Foot and shin of an artificial leg hinge on this part. All positions are measured from the middle of the ankle, along the axis.
- The foot's steel yoke has two ears, from 17 to 24 mm on each side, bored 10 mm.
- The shin's head carries two oil-filled sintered bushes, bore 10 mm, from 0.8 to 16.8 mm on each side.
- A steel cap, 20 mm across and 3 mm thick, closes each ear. Its M5 button screw is 10 mm long.
- The hinge must turn in the bushes, not in the ears.
- Load: 2,200 N across the axis, shared by both sides; 30° of swing, 2,500 steps a day, no greasing.
- Yearly need: 120.

Each side carries 1,100 N from the middle of a bush to the middle of an ear, 11.7 mm apart. That is 12.9 N m on a 10 mm pin, or 133 MPa, which 42CrMo4 takes easily.

The pin is finished to 9.96 mm, for a running clearance of 0.04 mm. It is turned to 10.2 mm, induction-hardened where the bushes run and then ground to size over its whole length, since sintered bronze wants a hard, smooth partner.

Its length is 47.6 mm, 0.4 mm less than the yoke's width. The caps therefore clamp the ears rather than the pin's ends, and friction at the ears keeps the pin from turning there.

Both ends are tapped M5, 10 mm deep. The screws enter about 7 mm, so they never bottom. Chamfers of 0.8 mm lead the pin through four bores in a row.

The part in OpenSCAD (millimetres):

```openscad
// Ankle pin. A little shorter than the yoke, so that its caps clamp the ears and it turns only in the bushes.

$fn = 96;

RUNNING = 0.04;
BOLT_CHAMFER = 0.8;
ANKLE_PIN_D = 10;
YOKE_WIDTH = 48;
ANKLE_PIN_LENGTH = YOKE_WIDTH - 0.4;
CAP_THREAD = 5;
CAP_THREAD_DEPTH = 10;

eps = 0.01;

module chamfered_cylinder(d, h, chamfer) {
    hull() {
        cylinder(d = d, h = h - 2 * chamfer, center = true);
        cylinder(d = d - 2 * chamfer, h = h, center = true);
    }
}

difference() {
    chamfered_cylinder(ANKLE_PIN_D - RUNNING, ANKLE_PIN_LENGTH, BOLT_CHAMFER);
    for (end = [0, 1])
        mirror([0, 0, end])
            translate([0, 0, ANKLE_PIN_LENGTH / 2 - CAP_THREAD_DEPTH])
                cylinder(d = CAP_THREAD, h = CAP_THREAD_DEPTH + eps);
}
```
